The left door of a floor-standing laboratory machine is a flat steel pan with two covers on its front. This is the upper one.

Measure x forward from the pan's front face, y from the machine's middle (left negative) and z from the floor. The pan has 4.2 mm holes at y = −290 and 50, z = 865 and 965, reached from behind. The right door's edge is at y = 88. A fixed trim strip lies above z = 1,000. The cabinet's flank is at y = −352. The joint with the lower cover follows two equal arcs of 824 mm radius, from 838 high at y = −330 to 717 at y = 290, turning at y = −20; keep 1.5 mm from it. An 8 mm pivot comes down at x = 6, y = −342, to below the top edge. Narrowed to 6 mm, it enters a hinge block on the pan, which fills x = 0 to 15, y = −347 to −309 and z = 969 to 993 inside the cover. The door turns on this pivot, and the cabinet's front face lies at x = −5.

The front may stand out 22 mm. The badge needs a flat seat of 94 × 58 mm, centred at y = −272, z = 955. Expect knocks, wiping and xylene splashes. 500 a year.

The curved lower edge and the clean front rule out bent sheet, so this is an injection-moulded ABS shell. Two-pack polyurethane paint protects it from xylene.

The shell is 20 mm deep with a 3.5 mm wall. It spans y = −351 to 84, which leaves 4 mm to the right door, and its top edge is at 998. All sides lean in by 1.5°, so it leaves the tool straight forward. The front edges are rounded by 2 mm.

Four bosses, 7.5 mm across at the pan, meet the pan's holes. Thread-forming screws come in from behind, and the front shows none. The badge's recess is 0.6 mm deep and leaves 2.9 mm of wall; one boss roots behind it, where the badge hides any sink mark.

At the pivot the top edge has a notch 10 mm wide and 5 mm deep, 1 mm clear on each side of the 8 mm pin. The cover's rear edge beside the pivot swings past the cabinet's front, which is 11 mm from the pivot. Left square, the edge would swing on a radius of 10.8 mm. That gap of 0.2 mm is less than the 0.35 mm that the cover can shift on its screws, so the edge could rub and lose its paint. A 1 mm chamfer down the whole edge cuts the radius to 10.3 mm and widens the gap to 0.7 mm. The gate is on the edge where the doors meet.

The model, in FreeCAD:

```python
"""Left upper fascia. The pan's front face lies at x = 262 here; y and z are the brief's."""

import math

import FreeCAD as App
import Part
from FreeCAD import Vector

X = Vector(1, 0, 0)
PILOT = 2.8  # hole for a 3.5 thread-forming screw
DRAFT = 1.5
DOOR_X, DOOR_FACE, DOOR_EDGE, DOOR_MEET, DOOR_GAP = 262, 282, 351, 86, 4
DOOR_Z = (73, 998)
DOOR_WALL = 3.5
HINGE_CHAMFER = 1  # on the rear edge that swings past the cabinet's front
PIVOT_X = 268
PIVOT_Y = 342
SPLIT_CREST, SPLIT_TROUGH = (-330, 838), (290, 717)
DOOR_SPAN = (-DOOR_EDGE, DOOR_MEET - DOOR_GAP / 2)
FASCIA_BOSSES = [(y, z) for y in (-290, 50) for z in (865, 965)]
BADGE, BADGE_AT = (94, 58, 0.6), (-272, 955)  # the recess for the maker's badge


def cones(points, way, d, length):
    """Drafted bosses or cores, d across at the points and wider along way."""
    return [Part.makeCone(d / 2, d / 2 + length * math.tan(math.radians(0.7)), length, p, way) for p in points]


def pilots(points, way, depth, d=PILOT):
    """Cored holes for thread-forming screws."""
    return [Part.makeCone(d / 2, d / 2 - depth * math.tan(math.radians(0.6)), depth, p, way) for p in points]


def prism(z, corners, amount):
    """A prism that reaches amount above and below the height z."""
    points = [Vector(x, y, z - amount) for x, y in corners]
    return Part.Face(Part.makePolygon(points + points[:1])).extrude(Vector(0, 0, 2 * amount))


def split_height(y):
    """The curved line between the two mouldings of a door: two equal arcs."""
    run, fall = (SPLIT_TROUGH[0] - SPLIT_CREST[0]) / 2, (SPLIT_CREST[1] - SPLIT_TROUGH[1]) / 2
    r = (run ** 2 + fall ** 2) / (2 * fall)
    (y0, z0), way = (SPLIT_CREST, -1) if y < SPLIT_CREST[0] + run else (SPLIT_TROUGH, 1)
    return z0 + way * (r - math.sqrt(r ** 2 - (y - y0) ** 2))


def fascia_form(inset):
    """The outside of a door moulding, or the room inset inside it."""
    sections = []
    for x in (DOOR_X, DOOR_FACE - inset):
        lean = inset + (x - DOOR_X) * math.tan(math.radians(DRAFT))
        y0, y1 = DOOR_SPAN[0] + lean, DOOR_SPAN[1] - lean
        ys = [y0 + (y1 - y0) * k / 8 for k in range(9)]
        curve, straight = [Vector(x, y, split_height(y) + 1.5 + lean) for y in ys], DOOR_Z[1] - lean
        corners = [curve[-1], Vector(x, y1, straight), Vector(x, y0, straight), curve[0]]
        spline = Part.BSplineCurve()
        spline.interpolate(Points=curve, Parameters=[float(k) for k in range(9)])
        lines = [Part.LineSegment(a, b).toShape() for a, b in zip(corners, corners[1:])]
        sections.append(Part.Wire([spline.toShape()] + lines))
    form = Part.makeLoft(sections, True, True)
    if not inset:
        rim = [e for e in form.Edges if e.CenterOfMass.x > DOOR_FACE - 0.01]
        form = form.makeFillet(2, rim)
    return form


def pivot_notch():
    y = -PIVOT_Y
    return prism(DOOR_Z[1], [(DOOR_X, y - 5.2), (PIVOT_X + 5.5, y - 5), (PIVOT_X + 5.5, y + 5), (DOOR_X, y + 5.2)], 5)


def badge_recess():
    w, h, depth = BADGE
    y, z = BADGE_AT
    box = Part.makeBox(2 * depth, w, h, Vector(DOOR_FACE - depth, y - w / 2, z - h / 2))
    corners = [e for e in box.Edges if abs(e.Vertexes[0].X - e.Vertexes[-1].X) > depth]
    return box.makeFillet(4, corners)


bosses = [Vector(DOOR_X, y, z) for y, z in FASCIA_BOSSES]
part = fascia_form(0).cut(fascia_form(DOOR_WALL))
part = part.fuse(cones(bosses, X, 7.5, DOOR_FACE - DOOR_X - 2)).removeSplitter()
part = part.cut(pilots(bosses, X, DOOR_FACE - DOOR_WALL - DOOR_X))
part = part.cut(pivot_notch())
edge = -DOOR_EDGE
part = part.cut(prism(DOOR_Z[1], [(DOOR_X - 1, edge + HINGE_CHAMFER + 1), (DOOR_X - 1, edge - 1), (DOOR_X + HINGE_CHAMFER + 1, edge - 1)], 300))
part = part.cut(badge_recess())

result = part.removeSplitter()
Part.show(result)
```
